On the melt head a small motor pushes a ram down into a barrel. This frame holds the motor over the barrel and guides the nut.

Datum: the ram's axis at the top of the head's body, which is 35 wide and reaches from 17 in front to 38 behind. The motor is NEMA 11: pilot 22 x 2, M2.5 on a 23 mm square. The nut, 9 across, reaches 83.5 up when raised. The pusher under it is 25 x 15; its underside goes from 60 up to 6 up, and it needs a flat face behind, 15 from the axis, to keep it from turning. The ram is 8.8 across.

A fixed cover passes 21 behind the axis. A hood starts 23 behind and 4.5 up; its two screws, at x ±13.2 and 17 up, are driven from the front. A sheet housing encloses your part: 34.6 wide inside, its front 22.8 ahead, its top 121 up. It needs fixings.

Thrust is 90 N at most.

Thrust pulls motor and barrel apart, so the frame is a C: a foot, a back plate and a shelf, milled in one piece from 6061.

The back plate lies 15 to 20 behind the axis. Its front is the pusher's guide, and its back clears the fixed cover by 1 mm. Two 5.2 mm holes let a screwdriver through to the hood. There the plate is weakest: 90 N x 17.5 mm / (24 x 5²/6) = 16 MPa.

The shelf's top is 86 up. Less the 2 mm pilot, that leaves the raised nut 0.5 mm. The pilot's bore goes right through, so the nut can rise into it.

The foot reaches back under the hood, 4 thick, with two countersunk M3 screws. A 15 mm wide web runs forward along the bottom, passes the ram through a 10 mm hole, and ends in a nose that takes the housing's front screw. Threads at the top hold its side and its cap.

The part in CadQuery (millimetres):

```python
"""Plunger frame. The datum, on the ram's axis at the top of the head's body, lies at (0, -76, 36); the front is toward -Y, and up is +Z."""

import cadquery as cq

PITCH = {2: 0.4, 2.5: 0.45, 3: 0.5, 4: 0.7, 5: 0.8, 6: 1}
CLEARANCE = {2: 2.4, 2.5: 2.9, 3: 3.4, 4: 4.5, 5: 5.5}
POINT = 0.3  # height of a 118 degree drill point, per mm of diameter

sheet_t = 1.21
motor_28_holes = 23  # spacing, both ways
cover_half = 18.5
melt_y = -76
melt_top = (30, 36)
plunger_half = 17.2
shelf_z = (116, 122)
plunger_back = (-61, -56)
ram_d = 8.8
housing_front = -100
housing_top = 157


def block(x, y, z):
    """A block between limits in x, y and z."""
    size = (x[1] - x[0], y[1] - y[0], z[1] - z[0])
    return cq.Workplane("XY", origin=(x[0], y[0], z[0])).box(*size, centered=False)


def threaded(d, depth):
    """A blind tapped hole down from the origin: the thread at its major diameter, and the tap drill below it."""
    core, drill = d - PITCH[d], depth + 2 * PITCH[d]
    return (
        cq.Workplane("XZ")
        .polyline([(0, 0), (d / 2, 0), (d / 2, -depth), (core / 2, -depth), (core / 2, -drill), (0, -drill - POINT * core)])
        .close()
        .revolve(360, (0, 0, 0), (0, 1, 0))
    )


base, nose = melt_top[1], housing_front + sheet_t
back_middle = sum(plunger_back) / 2

back = block((-plunger_half, plunger_half), plunger_back, (base, housing_top - sheet_t))
foot = block((-plunger_half, plunger_half), (plunger_back[1], -44), (base, base + 4))
shelf = block((-15, 15), (melt_y - 15, plunger_back[0]), (shelf_z[0] + 1, shelf_z[1]))

arm = (
    cq.Workplane("YZ")
    .workplane(offset=-7.5)
    .polyline([
        (nose, base),
        (plunger_back[1], base),
        (plunger_back[1], base + 10),
        (plunger_back[0], base + 10),
        (plunger_back[0], base + 5),
        (nose + 9, base + 5),
        (nose + 9, 60),
        (nose, 60),
    ])
    .close()
    .extrude(15)
    .edges("|X")
    .edges(cq.selectors.BoxSelector((-1, nose + 8, base + 4.9), (1, plunger_back[0] + 1, base + 5.1)))
    .fillet(3.5)
)

frame = back.union(foot).union(arm).union(shelf)

# NEMA 11 pilot and motor screws
motor_face = cq.Workplane("XY", origin=(0, melt_y, shelf_z[0]))
frame = frame.cut(motor_face.circle(22.1 / 2).extrude(shelf_z[1] - shelf_z[0]))
frame = frame.cut(
    motor_face.rarray(motor_28_holes, motor_28_holes, 2, 2)
    .circle(CLEARANCE[2.5] / 2)
    .extrude(shelf_z[1] - shelf_z[0])
)

# Ram
frame = frame.cut(cq.Workplane("XY", origin=(0, melt_y, base)).circle((ram_d + 1.2) / 2).extrude(5))

# Plain hood screws, for the screwdriver
frame = frame.cut(
    cq.Workplane("XZ", origin=(0, plunger_back[1], 53))
    .pushPoints([(-13.2, 0), (13.2, 0)])
    .circle(5.2 / 2)
    .extrude(plunger_back[1] - plunger_back[0])
)

# Plunger frame screws
frame = (
    frame.copyWorkplane(cq.Workplane("XY", origin=(0, -50, base + 4)))
    .pushPoints([(-10, 0), (10, 0)])
    .cskHole(CLEARANCE[3], 2 * 1.12 * 3, 90)
)

# Housing screw
frame = frame.cut(cq.Workplane("XZ", origin=(0, housing_front + 12, 54.5)).circle(2.5 / 2).extrude(12))

# Housing side screw
frame = frame.cut(
    threaded(2, 6).rotate((0, 0, 0), (0, 1, 0), -90).translate((-cover_half, back_middle, 140))
)

# Housing cap screws
for x in (-10, 10):
    frame = frame.cut(threaded(2, 7).translate((x, back_middle - 0.2, housing_top)))

result = frame
```
